The moving headstock of a plasma pipe cutter needs a cover over its top and both sides. It keeps sparks and metal dust off two motors, a belt and a current brush.

Heights are from the top of the carriage plate, and lengths run back from its front edge. Flat end panels, 680 mm wide, 263 mm high and 1.5 mm thick, close the front and the back. Their outer faces are at 0 and 330 mm. Four corner posts, 255 mm high, have outer faces 338.5 mm from the middle, with M6 threads facing sideways at heights of 51 and 207 mm. The threads are 11 and 319 mm back.

The tallest thing between the posts reaches 232 mm. Five cables enter on the right through a grommet made for a 40 mm hole in 1.5 mm sheet, centred 70 mm back and 48 mm up.

The cover carries no load, but it comes off for service. Build rate: 60 a year.

One sheet with two bends covers the top and both sides and leaves no seam for dust above the motors. I use 1.52 mm DC01, laser cut, folded and powder coated. At under 5 kg, one person can lift it off.

Outside it is 680 mm wide and 263 mm high, flush with the end panels. The sheet's thickness just fills the space between the posts and that width. The highest part between the posts keeps about 29 mm of air, and the posts themselves 6.5 mm.

Along the carriage it is 326.4 mm long. That leaves 0.3 mm at each end panel, so the cover lifts out without loosening them.

Eight 6.6 mm holes take the M6 screws into the posts, and their play absorbs small errors in the bends. The cable hole is cut in the right side before folding, and a slot 40 mm wide opens it to the lower edge. The cables' inner ends are fixed to the motors and the brush under the cover, so with a closed hole all five would have to be disconnected and drawn out before the cover could be taken away. With the slot, the cover lifts away over the grommet and the cables stay connected.

A 1.5 mm plate, 70 mm wide and 48 mm high with a 45 mm half-round notch in its top edge, is screwed on outside to shut the slot below the grommet, and comes off first. Its two M4 x 12 screws go into countersunk rivet nuts, which sit flush in the cover 28 mm to each side of the slot's middle and 24 mm up. The plate is a piece of its own: I ask the carriage's designer to add it, with two 4.5 mm holes to match.

The part in CadQuery (millimetres):

```python
"""Hood."""

import cadquery as cq

GA16 = 1.52
BAR19 = 19.05
CLEAR = {3: 3.4, 4: 4.5, 5: 5.5, 6: 6.6, 8: 9, 10: 11, 12: 13.5}
HALF = 340
HEAD_L = 330
HOOD_H = 263
CORNER_VS = (GA16 + BAR19 / 2, HEAD_L - GA16 - BAR19 / 2)
HOOD_SCREW_ZS = (51, 207)
HOOD_PORT = (70, 48)
HOOD_PORT_D = 40
SLOT_PLATE_SCREWS = ((42, 24), (98, 24))
RIVET_NUT = (6.1, 7.5)  # M4: hole, countersunk head


def bend_block(thickness, width, height, length, radius):
    """Block on the floor, with its two long top edges rounded."""
    return (
        cq.Workplane("XY", origin=(0, HEAD_L / 2, 0))
        .box(width - 2 * thickness, length, height - thickness, centered=(True, True, False))
        .edges("|Y and >Z")
        .fillet(radius)
    )


# Bent sheet: two sides and a top
length = HEAD_L - 2 * GA16 - 0.6
outside = bend_block(0, 2 * HALF, HOOD_H, length, 2 * GA16)
inside = bend_block(GA16, 2 * HALF, HOOD_H, length, GA16)

hood = (
    outside.cut(inside)
    .copyWorkplane(cq.Workplane("YZ", origin=(HALF, 0, 0)))
    .pushPoints([(v, z) for v in CORNER_VS for z in HOOD_SCREW_ZS])
    .hole(CLEAR[6], 2 * HALF)
    # open below, so the hood lifts off over the grommet
    .pushPoints([(HOOD_PORT[0], 0)])
    .slot2D(2 * HOOD_PORT[1] + HOOD_PORT_D, HOOD_PORT_D, 90)
    .cutBlind(-GA16)
    # for the plate that shuts the slot
    .pushPoints(SLOT_PLATE_SCREWS)
    .cskHole(RIVET_NUT[0], RIVET_NUT[1], 90, depth=GA16)
)

result = hood
```
